Under each end of a floating flail head, a 6 mm skid plate stands on edge and needs a sole so that it glides instead of cutting into the soil; with two per head, that makes 600 a year. From the rotor's axis, x forward and z up, the plate's lower edge runs through (-148, -135), (-107, -155), (84, -155) and (205, -52), its two middle corners rounded to 60 and 100 mm, and the soil line is at z -160. Each sole carries 0.7 kN steadily and 2 kN in a jolt over stones and roots, and the flails sweep to within 31 mm of the plate's middle plane.

On its own edge the plate would press with about 0.8 MPa along its 140 mm flat and sink in. A strip 40 mm wide brings that down to 700 / (140 × 40) = 0.125 MPa. It reaches 20 mm inward, so 11 mm remain to the flails.

The strip is 5 mm S235, which puts its underside on the soil line and leaves metal to wear. S235 welds to the skid without care over preheating, and a worn shoe can be built up or replaced by any dealer who welds.

It is laser-cut as a plain rectangle and rolled to the plate's curves, 60 mm inside at the rear and 100 mm at the front. The front rises at 40 degrees to climb roots. The rear rises too, so its edge doesn't dig in when the head is lowered. No bolt heads show underneath.

CAD program (build123d, mm):

```python
"""Skid shoe, drawn in side view: from the rotor's axis x is forward and y up (the brief's z); z runs across, from the skid plate's middle plane."""

from math import acos, atan2, cos, degrees, radians, sin, tan
from build123d import *

SHOE_W = 40
SHOE_T = 5
SHOE = [(-150, -139), (-108, -160, 60), (86, -160, 100), (208, -56)]


def toward(point, angle, length):
    return (point[0] + length * cos(radians(angle)), point[1] + length * sin(radians(angle)))


def heading(a, b):
    return degrees(atan2(b[1] - a[1], b[0] - a[0]))


def rounded_edges(points, closed=True):
    """Lines through corners (x, y) or (x, y, radius)."""
    count, stops = len(points), []
    for k, (x, y, *radius) in enumerate(points):
        corner = Vector(x, y)
        if not radius or not radius[0] or (not closed and k in (0, count - 1)):
            stops.append((corner,))
            continue
        back, ahead = ((Vector(*points[i % count][:2]) - corner).normalized() for i in (k - 1, k + 1))
        half = acos(back.dot(ahead)) / 2
        run, rise = radius[0] / tan(half), radius[0] / sin(half) - radius[0]
        stops.append((corner + back * run, corner + (back + ahead).normalized() * rise, corner + ahead * run))
    edges = []
    for k, stop in enumerate(stops):
        if len(stop) == 3:
            edges.append(Edge.make_three_point_arc(*stop))
        following = stops[(k + 1) % count][0]
        if (closed or k < count - 1) and (following - stop[-1]).length > 1e-6:
            edges.append(Edge.make_line(stop[-1], following))
    return edges


def outline(points):
    face = Face(Wire(rounded_edges(points)))
    return face if face.normal_at().Z > 0 else -face


def folded(points, t, r):
    """The section of a bent sheet whose metal lies left of the line; r is the inside radius, unless a corner has its own."""
    near, far = [], []
    for k, (x, y, *own) in enumerate(points):
        before = heading(points[k - 1], points[k]) if k else heading(points[0], points[1])
        after = heading(points[k], points[k + 1]) if k < len(points) - 1 else before
        turn, inside = (after - before + 180) % 360 - 180, own[0] if own else r
        radii = (0, 0) if abs(turn) < 1e-6 else (inside + t, inside) if turn > 0 else (inside, inside + t)
        near.append((x, y, radii[0]))
        far.append((*toward((x, y), before + turn / 2 + 90, t / cos(radians(turn / 2))), radii[1]))
    return outline(near + far[::-1])


with BuildPart() as part:
    extrude(folded(SHOE, SHOE_T, SHOE_T), SHOE_W / 2, both=True)

result = part.part
```
